The tail of a cargo drone stands on an upright carbon strut, and this part steadies the strut's top under the thin plastic deck. Take the strut's top end as datum. The strut is a tube 14 mm outside and 10 mm inside; a 10 mm rod runs up through it and on through the deck into the fin. The deck's inner face is 4.4 mm above the datum on the centre line, curves down to both sides and falls slightly aft. In a hard landing the strut may push up with 950 N and sideways with 700 N. Nothing else is near. 60 a year.

The deck is thin and curved in two directions, so the load must spread over a face that fits it. A sintered PA12 block gets that face without machining, and 60 a year doesn't justify a tool.

In plan it is an oblong of 56 × 28 mm, long in the fore-and-aft direction. Less the rod's hole that leaves about 1,300 mm² of glue, so 950 N gives 0.7 MPa.

A 14.1 mm bore takes the top 14 mm of the strut. The sideways 700 N then bears with 700 / (14 × 14) = 3.6 MPa, which nylon stands easily. The strut is glued in, and its upward push shears that glue with 950 / (π × 14 × 14) = 1.5 MPa, which epoxy bears. The bore ends 0.5 mm above the strut in a shoulder about 4 mm thick. If the glue lets go, the strut comes up against the block and not against the deck. Only a 10.2 mm hole goes on through the shoulder, for the fin's rod.

CAD program (CadQuery, mm):

```python
"""Strut collar. Bonded under the deck, it takes the tail strut's top.

Drawn where it stands in the aircraft: y runs aft, z up, and the middle of the strut's top end is at (0, 2470, 586).
"""

import math
import cadquery as cq

BODY_WALL = 1.7
BOND = 0.1  # glue line between a skin and what is bonded into it
DRAFT = math.tan(math.radians(1.5))
PAST = 0.5  # a lofted half reaches so far past its parting plane
WAIST = 500  # height of the widest line: hull below, hatch and deck above
FULL = 2.3  # how square the section is above the waist
BODY_ROWS = [(30, 87, 28, 91), (60, 106, 46, 106), (100, 126, 69, 123), (150, 143, 92, 139), (300, 171, 143, 169), (500, 189, 182, 189), (750, 199, 202, 198), (1000, 201, 201, 198),
             (1300, 196, 185, 190), (1600, 179, 156, 169), (1900, 152, 125, 143), (2200, 129, 104, 122), (2400, 115, 95, 111), (2600, 98, 87, 100)]
FIN_POST_D = 10
STRUT_D = 14
STRUT_TOP = 586
FIN_POSTS = ((2300, 285, 700), (2470, 10, 618))  # y, from z, to z


def along(rows, at):
    """The columns of rows at a value of the first, on curves that never overshoot."""
    k = min(max(sum(r[0] <= at for r in rows) - 1, 0), len(rows) - 2)
    step = rows[k + 1][0] - rows[k][0]
    t = (at - rows[k][0]) / step

    def slope(j, i):
        spans = [(rows[m + 1][0] - rows[m][0], rows[m + 1][i] - rows[m][i]) for m in (max(j - 1, 0), min(j, len(rows) - 2))]
        (h0, p), (h1, q) = [(h, rise / h) for h, rise in spans]
        return 3 * (h0 + h1) / ((h0 + 2 * h1) / p + (2 * h0 + h1) / q) if p * q > 0 else 0

    return [(1 + 2 * t) * (1 - t) ** 2 * rows[k][i] + t * (1 - t) ** 2 * step * slope(k, i) + t * t * (3 - 2 * t) * rows[k + 1][i] + t * t * (t - 1) * step * slope(k + 1, i) for i in range(1, len(rows[0]))]


def inside(outline, at, s, inset):
    """Point s (0 to 1, clockwise) of the outline at a station, moved in by inset square to the surface."""
    point = outline(at, s)
    way = outline(at, min(s + 0.002, 1)) - outline(at, max(s - 0.002, 0))
    out = 1j * way / abs(way)
    flare = ((outline(at + 0.5, s) - outline(at - 0.5, s)) * out.conjugate()).real
    return point - out * inset * math.hypot(1, flare)


def arch(s, half, high, full):
    """Half a full oval, from (-half, 0) over (0, high) to (half, 0), with draft at both feet."""
    c, n = -math.cos(math.pi * s), abs(math.sin(math.pi * s))
    r = (abs(c) ** full + n ** full) ** (-1 / full)
    return complex((half - DRAFT * high * r * n) * r * c, high * r * n)


def body_outline(y, s):
    half, above, below = along(BODY_ROWS, y)
    return arch(s, half, above, FULL)


def steps(first, last, count):
    return [first + (last - first) * k / count for k in range(count + 1)]


def body_section(y, inset):
    """The upper fuselage's section at y, closed by a line just below the waist."""
    points = [inside(body_outline, y, s, inset) for s in steps(0, 1, 16)]
    points = [complex(points[0].real, -PAST), *points[1:-1], complex(points[-1].real, -PAST)]
    return (
        cq.Workplane("XZ", origin=(0, y, WAIST))
        .spline([(p.real, p.imag) for p in points], parameters=list(range(len(points))))
        .close()
        .val()
    )


def belly(first, last, inset):
    """A length of the upper fuselage as a solid."""
    return cq.Workplane(obj=cq.Solid.makeLoft([body_section(y, inset) for y in steps(first, last, 5)]))


SKIN_GAP = BODY_WALL + BOND

y = FIN_POSTS[1][0]
bottom = STRUT_TOP - 14
collar = (
    cq.Workplane("XY", origin=(0, y, bottom))
    .slot2D(56, STRUT_D + 14, 90)
    .extrude(30)
    .intersect(belly(y - 40, y + 40, SKIN_GAP))
    # socket for the strut, then the fin post's hole through the top
    .moveTo(0, 0)
    .circle((STRUT_D + BOND) / 2)
    .cutBlind(STRUT_TOP + 0.5 - bottom)
    .moveTo(0, 0)
    .circle(FIN_POST_D / 2 + BOND)
    .cutBlind(STRUT_TOP + 20 - bottom)
)

result = collar
```
